Cables run along the outside of a robot's upper arm in an open channel 66 mm wide at its mouth. They need protection from chips and knocks.

Measure from the shoulder axis along the arm's centre line. Four round posts, cast on the arm and 14 mm across, have M5 threads at ±35 mm, at 218 and 496 mm. Their tops stand 8 mm above the arm's face. Cable clamps at 215 and 480 mm reach to 2 mm below the post tops; between them the bundle lies 6.5 mm below. It rises out of the channel before 187 mm and again after 514 mm, and must not rub there.

Someone will lean a hand on it: allow 100 N in the middle, without touching the cables. Fitters take it off to change a cable. 3,000 arms a year; coolant mist.

The posts already stand higher than clamps and cables, so a flat plate is enough, with no bends to set up. I cut it by laser from 1.9 mm mild steel and paint it.

The hand load checks the thickness. Over the 278 mm between posts, 100 N bends an 86 mm wide strip by 100 × 278³ / (48 × 210,000 × 49) = 4.3 mm. The bundle lies 6.5 mm below, so it isn't touched. Bending stress is about 134 MPa, and the plate springs back.

It measures 86 x 308 mm. The width covers the channel by 10 mm at each side and leaves 5 mm of metal outside the screw holes. The length, from 198 to 506 mm, ends before the cables rise at either end. Corners have an 8 mm radius, so they don't catch sleeves or hands.

Four 5.5 mm holes take M5 screws, which a fitter can undo from outside.

The model, in FreeCAD:

```python
"""Arm cover."""

import FreeCAD as App
import Part
from FreeCAD import Vector

ARM_COVER_SCREWS = [(x, y) for x in (-35, 35) for y in (218, 496)]
GAUGE = 1.9
CLEARANCE = 5.5  # M5

plate = Part.makeBox(86, 308, GAUGE, Vector(-43, 198, 0))
corners = [e for e in plate.Edges if e.BoundBox.ZLength > GAUGE / 2]
plate = plate.makeFillet(8, corners)

holes = [Part.makeCylinder(CLEARANCE / 2, GAUGE + 2, Vector(x, y, -1)) for x, y in ARM_COVER_SCREWS]

result = plate.cut(holes)
Part.show(result)
```
